- The front of an operator's control box on a machine post, at chest height.
- The box is 200 wide and 380 high with 6 mm corners and a seal round its rim. It has four M4 threads at 92 to either side of its middle and 182 above and below.
- The face carries a touch screen. The screen's body is 129 × 189 and its front frame 162 × 222, with two M4 threads behind the frame, 103 above and below the screen's middle.
- It also carries up and down buttons, 30 across and 13 high, and an emergency stop, 40 across and 32 high. All have the standard 22 mm mounting. While the stop is pressed in, neither button can move anything.
- The stop is struck with an open hand, sometimes gloved.
- Wood dust must stay out; 60 a year.

A struck stop button must not flex the face off its seal, so I use 3 mm S235. All openings are cut by laser in one pass, which places them accurately without a punch tool.

The outline matches the box: 200 × 380 with 6 mm corners. The screen sits high, 50 above the middle, where it is easiest to read. Its window is 130 × 190, half a millimetre round the body, and the screen's frame overlaps it by 16 all round to cover the cut edge. Two 4.5 holes let its screws come from behind, out of reach.

The three 22.5 button holes stand in a row 125 below the middle, 55 apart. That leaves 20 between the stop and its neighbour, room for a gloved finger on the button. An open hand on the stop, about 100 wide in a glove, still reaches over that button, but the stop stands 19 higher and holds a flat hand off it. If a finger does press it, the stop overrides it. Four more 4.5 holes fix the face to the box.

The outer edge is broken by 0.3 on both faces and the plate is painted.

CAD program (FreeCAD, mm):

```python
"""Panel face."""

import FreeCAD as App
import Part
from FreeCAD import Vector

EDGE_BREAK = 0.3  # ground off the cut edges that a hand meets, before painting
CLEARANCE = {4: 4.5, 5: 5.5, 6: 6.6, 8: 9, 10: 11, 12: 13.5, 16: 17.5, 20: 22}
PANEL_HOLE = 22.5
PANEL = (200, 380, 70)
PANEL_THICK = 3
SCREEN = (130, 190)
SCREEN_Z = 50
BUTTON_Z = -125
BUTTON_PITCH = 55
SIDES = (-1, 1)


def corners(size):
    return [(a * size[0] / 2, b * size[1] / 2) for a in SIDES for b in SIDES]


def plate(size, thick, *patterns, corner=3):
    """A rectangle with round corners; each pattern is a hole diameter and its places."""
    body = Part.makeBox(size[0], size[1], thick, Vector(-size[0] / 2, -size[1] / 2, 0))
    if corner:
        upright = [e for e in body.Edges if abs(e.CenterOfMass.z - thick / 2) < 1e-6]
        body = body.makeFillet(corner, upright)
    holes = [
        Part.makeCylinder(diameter / 2, thick + 2, Vector(x, y, -1))
        for diameter, spots in patterns
        for x, y in spots
    ]
    return body.cut(holes) if holes else body


def break_plate_edges(part, faces=(0, -1)):
    """Breaks the outline of a plate on its lower (0) and its upper (-1) face."""
    by_height = sorted(part.Faces, key=lambda f: f.CenterOfMass.z)
    return part.makeChamfer(EDGE_BREAK, [edge for k in faces for edge in by_height[k].OuterWire.Edges])


SCREEN_SCREWS = [side * (SCREEN[1] / 2 + 8) for side in SIDES]
PANEL_SCREWS = corners((PANEL[0] - 16, PANEL[1] - 16))
BUTTONS = [(k * BUTTON_PITCH, BUTTON_Z) for k in (-1, 0, 1)]

face = plate(
    PANEL,
    PANEL_THICK,
    (CLEARANCE[4], [*PANEL_SCREWS, *[(0, SCREEN_Z + z) for z in SCREEN_SCREWS]]),
    (PANEL_HOLE, BUTTONS),
    corner=6,
)
window = Part.makeBox(
    SCREEN[0], SCREEN[1], PANEL_THICK + 2, Vector(-SCREEN[0] / 2, SCREEN_Z - SCREEN[1] / 2, -1)
)
face = face.cut(window)
face = break_plate_edges(face)

result = face
Part.show(result)
```
